- Stops four nylon strings, 0.6 to 0.9 mm thick, at the seventh semitone of a small fretted instrument.
- Seat: a slot across a hardwood fingerboard, 0.6 mm wide and 1.5 mm deep, open at both ends. The board is 35.7 mm wide here.
- Datum: the board's top face, at the slot's centre. The string must leave the fret on that centre.
- The frets on either side, 12.5 and 11.8 mm away, stand 0.8 mm high; a string held down here must clear the next.
- The hand slides along the board's edges, which shrink in dry winters.
- Sweat, and years of rubbing by strings.
- 800 a year.

Sweat and rubbing call for nickel silver, which neither rusts nor needs plating that would wear through. Stock barbed fret wire, cut to length, is enough; no tool is needed.

The crown is a half ellipse, 1.4 mm wide and 0.8 mm high, level with its neighbours. Its highest line lies over the slot's centre, where the string has to leave it.

The tang is 0.5 mm thick, so it enters the 0.6 mm slot freely, and 1.3 mm deep, so it never touches the floor. Its barbs measure 0.8 mm across and bite 0.1 mm into each wall. They taper downward: easy to press in, hard to pull out.

Length is 35.3 mm, which keeps each end 0.2 mm inside the board's edge as a margin for shrinkage. Above the board the ends slope inward at 30°, so the hand slides past them.

CAD program (FreeCAD, mm):

```python
"""Fret 7, in its place on the instrument: the slot's centre on the board's top face lies at (0, 2.5, 272.5),
and the crown faces -Y, tilted 2 degrees toward +Z. make_fret alone has that point as its origin, crown up."""

from math import pi, radians, tan

import FreeCAD as App
import Part
from FreeCAD import Vector

RIM_R = 76
NECK_ANGLE, NECK_Z = 2, -2.8
NUT_Y, NUT_W, JOINT_W = 212, 31.5, 40
SCALE = 315
BOARD_T = 4
FRET_W, FRET_H, FRET_BEVEL, FRET_INSET = 1.4, 0.8, 30, 0.2
TANG_W = 0.5
TANG_H = 1.3
BARB_W = 0.8
TAIL_T = 1.2
CAP_NUT_H = 12
POSE = App.Placement(Vector(0, 0, RIM_R + TAIL_T + CAP_NUT_H), App.Rotation(Vector(1, 0, 0), 90))
NECK = App.Placement(Vector(0, RIM_R, NECK_Z), App.Rotation(Vector(1, 0, 0), -NECK_ANGLE))  # on the instrument's body


def half_width(y):
    return (JOINT_W + (NUT_W - JOINT_W) * y / NUT_Y) / 2


def fret_y(n):
    return NUT_Y - SCALE * (1 - 2 ** (-n / 12))


def fret_section():
    tang = [  # the barbs bite into the slot's walls; each row is drawn as one ridge
        (TANG_W / 2, 0),
        (TANG_W / 2, -TANG_H / 2),
        (BARB_W / 2, -TANG_H / 2),
        (TANG_W / 2, -TANG_H / 2 - TANG_H / 3),
        (TANG_W / 2, -TANG_H),
    ]
    ellipse = Part.Ellipse(Vector(0, 0, FRET_H), Vector(0, FRET_W / 2, 0), Vector(0, 0, 0))
    crown = Part.ArcOfEllipse(ellipse, -pi / 2, pi / 2).toShape()
    points = [(-FRET_W / 2, 0)] + [(-y, z) for y, z in tang] + tang[::-1] + [(FRET_W / 2, 0)]
    outline = Part.makePolygon([Vector(0, y, z) for y, z in points])
    return Part.Face(Part.Wire([crown] + outline.Edges))


def fret_length(n):
    return round(2 * (half_width(fret_y(n)) - FRET_INSET), 1)


def make_fret(n):
    half, slope = fret_length(n) / 2, tan(radians(FRET_BEVEL))
    corners = [(-half - 2 * slope, -2), (half + 2 * slope, -2), (half - 2 * slope, 2), (2 * slope - half, 2)]
    outline = Part.makePolygon([Vector(x, -FRET_W, z) for x, z in corners + corners[:1]])
    bevel = Part.Face(outline).extrude(Vector(0, 2 * FRET_W, 0))
    section = fret_section()
    bar = section.extrude(Vector(half, 0, 0)).fuse(section.extrude(Vector(-half, 0, 0)))
    return bar.removeSplitter().common(bevel).removeSplitter()


ON_NECK = POSE * NECK


def fret(n):
    shape = make_fret(n)
    shape.Placement = ON_NECK * App.Placement(Vector(0, fret_y(n), BOARD_T), App.Rotation())
    return shape


result = fret(7)
Part.show(result)
```
